A small brushed motor drives the first wheel of a servo's gear train, and this pinion sits on its shaft. Take the motor's mounting face as z = 0, in mm.

The shaft is 1.5 in diameter and ends at z 3.9. Four knurled ridges bring it to 1.58 between z 1.7 and 3.5. The motor's pilot ends at z 0.8.

The wheel has 48 teeth, module 0.3, 20° pressure angle and −0.42 profile shift. It is brass, lies between z 2.6 and 3.6, and turns 8.85 from the shaft. Round the pinion there is a bore that narrows to 4.56 at its roof, z 4.2.

Stall torque is 10.4 mN·m in either direction, and the speed reaches 14,200 rpm, in grease. We build 30,000 a year.

The centre distance and the wheel leave 2 × 8.85 / 0.3 − 48 = 11 teeth. So few would be undercut, and a profile shift of +0.35 prevents that. The tips come to 4.11 mm, which clears the bore.

Between the tooth roots, at 2.76 mm, and the shaft there is 0.63 mm of metal. That is enough for a press fit, and brass is soft enough for the shaft's ridges to cut their own keyways. So the hole is a plain 1.5 mm.

The tooth force at stall is 10.4 / 1.65 = 6.3 N. Over the wheel's 1 mm face, with a form factor of 0.3, the root sees about 70 MPa, which brass bears.

The pinion is 2.2 mm long, from z 1.7 to the shaft's end, so it covers the whole knurl and the wheel. It is turned from rod, drilled and hobbed straight through.

The model, in FreeCAD:

```python
"""Motor pinion. Its origin is the end toward the motor, 1.7 mm above the motor's mounting face."""

import math
import FreeCAD as App
import Part
from FreeCAD import Vector


class Teeth:
    def __init__(self, count, module, shift, thinning):  # thinning is what each tooth gives up at the pitch circle for backlash, in mm
        self.count = count
        self.module = module
        self.shift = shift
        self.thinning = thinning


MOTOR_PINION = Teeth(11, 0.3, 0.35, 0.02)
PRESSURE_ANGLE = 20
EDGE_BREAK = 0.1
MOTOR_PINION_L = 2.2
MOTOR_SHAFT_D = 1.5


def tip_d(teeth):
    return teeth.module * (teeth.count + 2 + 2 * teeth.shift)


def root_d(teeth):
    return teeth.module * (teeth.count - 2.5 + 2 * teeth.shift)


def tooth_outline(teeth, outside):
    """Involute teeth, the first centred on +X; `outside` cuts them off at that diameter."""
    angle = math.radians(PRESSURE_ANGLE)
    pitch_r = teeth.module * teeth.count / 2
    base_r = pitch_r * math.cos(angle)
    low, high = root_d(teeth) / 2, outside / 2
    thickness = teeth.module * (math.pi / 2 + 2 * teeth.shift * math.tan(angle)) - teeth.thinning

    def polar(r, a):
        return Vector(r * math.cos(a), r * math.sin(a), 0)

    def flank(r, side, turn):
        roll = math.acos(min(base_r / r, 1))
        return polar(r, turn + side * (thickness / (2 * pitch_r) + math.tan(angle) - angle - math.tan(roll) + roll))

    radii, step = (low, (low + high) / 2, high), 2 * math.pi / teeth.count
    arcs = []
    for k in range(teeth.count):
        rise, fall = [flank(r, -1, k * step) for r in radii], [flank(r, 1, k * step) for r in radii]
        arcs += [
            Part.Arc(*rise),
            Part.Arc(rise[-1], polar(high, k * step), fall[-1]),
            Part.Arc(*reversed(fall)),
            Part.Arc(fall[0], polar(low, (k + 0.5) * step), flank(low, -1, (k + 1) * step)),
        ]
    return Part.Face(Part.Wire([arc.toShape() for arc in arcs]))


def tooth_gaps(teeth):
    """What the hob takes out of a blank."""
    disc = Part.Face(Part.Wire(Part.makeCircle(tip_d(teeth))))
    return disc.cut(tooth_outline(teeth, tip_d(teeth) + teeth.module / 30))


pinion = Part.makeCylinder(tip_d(MOTOR_PINION) / 2, MOTOR_PINION_L)
pinion = pinion.makeChamfer(EDGE_BREAK, [e for e in pinion.Edges if e.CenterOfMass.z > MOTOR_PINION_L - EDGE_BREAK / 2])
pinion.rotate(Vector(0, 0, 0), Vector(0, 0, 1), 180 / MOTOR_PINION.count)  # puts the blank's seam in a tooth gap
pinion = pinion.cut(tooth_gaps(MOTOR_PINION).extrude(Vector(0, 0, MOTOR_PINION_L)))
pinion = pinion.cut(Part.makeCylinder(MOTOR_SHAFT_D / 2, MOTOR_PINION_L))

result = pinion
Part.show(result)
```
